Circuit boards enter and leave a bench-top robot through a window in each of its two hollow side frames. This part lines the window's top and both ends.

- Each side frame has two upright cheeks, inner faces 94 apart. The window runs from 130 to 585 behind the robot's front, and from the deck at 95 up to 257 above the bench.
- The part is welded to both cheeks. The beam above the window carries a gantry rail, with up to about 110 N moving along it.
- The hollow front post holds panel buttons 147 and 233 above the bench. Their nuts and leads must be reached from the window, and a screwed cover then closes the access.
- The hollow rear post may hold a servo, 60 square, centred 175 above the bench. Its end is at 591, with a plug at 601, 132 above the bench. That plug must be reachable.
- Two per robot, 200 a year.

Lining three sides of a window with one strip needs only two bends, so this is a U of 2 mm DC01, laser-cut and folded, 94 wide to fit between the cheeks. Welded to both, it makes a closed box of the beam above the window, and its legs close the posts.

Each leg has an access opening 66 wide with 6 mm corners. The front one runs from 112 to 244 above the bench, past both rows of buttons. Beside it are four holes for pressed-in M3 nuts, at ±39.5, which hold the cover, since nobody can reach a loose nut behind it. The rear opening runs from 114 to 220. It takes in the servo's end and the plug at 132, and leaves the upper part of the leg whole under the beam.

The bends have a 2 mm inner radius, the same as the cheeks' window corners, so the edges line up for welding.

The part in build123d (millimetres):

```python
"""Window liner."""

from build123d import *

UP = (0, 0, 1)
RIGHT = (1, 0, 0)
BACK = (0, 1, 0)
FRONT = (0, -1, 0)
BOTH = (-1, 1)
CLINCH = {3: (4.2, 6.3, 1.5), 4: (5.4, 7.9, 2)}  # hole, diameter and height of a clinch nut
SHEET = 2
DECK_Z = 95
SIDE_W = 100
CHEEK_T = 3
ROOM = SIDE_W / 2 - CHEEK_T  # half the width between two cheeks
WINDOW_Y, WINDOW_Z = (130, 585), 257
OPENING_W, FRONT_OPENING, REAR_OPENING = 66, (112, 244), (114, 220)
POST_COVER_SCREWS = [(s * 39.5, z) for s in BOTH for z in (125, 230)]


def at(origin, way=UP, x=None):
    """A place whose z points along way."""
    return Location(Plane(origin, x_dir=x or (BACK if way[0] else RIGHT), z_dir=way))


def boss(points, way, d, length, mode=Mode.ADD):
    with Locations(*[at(p, way) for p in points]):
        Cylinder(d / 2, length, align=(Align.CENTER, Align.CENTER, Align.MIN), mode=mode)


def drill(points, way, d, depth):
    boss(points, way, d, depth, Mode.SUBTRACT)


def window(us, vs, radius, mode=Mode.SUBTRACT):
    """A rounded rectangle in a sketch."""
    with Locations((sum(us) / 2, sum(vs) / 2)):
        RectangleRounded(abs(us[1] - us[0]), abs(vs[1] - vs[0]), radius, mode=mode)


def outline(plane, *corners):
    """A face through corners (u, v) or (u, v, radius)."""
    if sum(a[0] * b[1] - b[0] * a[1] for a, b in zip(corners, corners[1:] + corners[:1])) < 0:
        corners = corners[::-1]
    with BuildSketch(plane) as sketch:
        Polygon(*[c[:2] for c in corners], align=None)
        for u, v, *radius in corners:
            if radius:
                fillet(sketch.vertices().sort_by_distance((u, v, 0))[0], radius[0])
    return sketch.sketch


(a, b), t = WINDOW_Y, SHEET
with BuildPart() as liner:
    extrude(outline(Plane.YZ, (a, DECK_Z), (a, WINDOW_Z, t), (b, WINDOW_Z, t), (b, DECK_Z), (b + t, DECK_Z), (b + t, WINDOW_Z + t, 2 * t), (a - t, WINDOW_Z + t, 2 * t), (a - t, DECK_Z)), ROOM, both=True)
    for y, heights in ((a, FRONT_OPENING), (b + t, REAR_OPENING)):
        with BuildSketch(Plane.XZ.offset(-y)):
            window((-OPENING_W / 2, OPENING_W / 2), heights, 6, Mode.ADD)
        extrude(amount=t, mode=Mode.SUBTRACT)
    drill([(x, a, z) for x, z in POST_COVER_SCREWS], FRONT, CLINCH[3][0], t)

result = liner.part
```
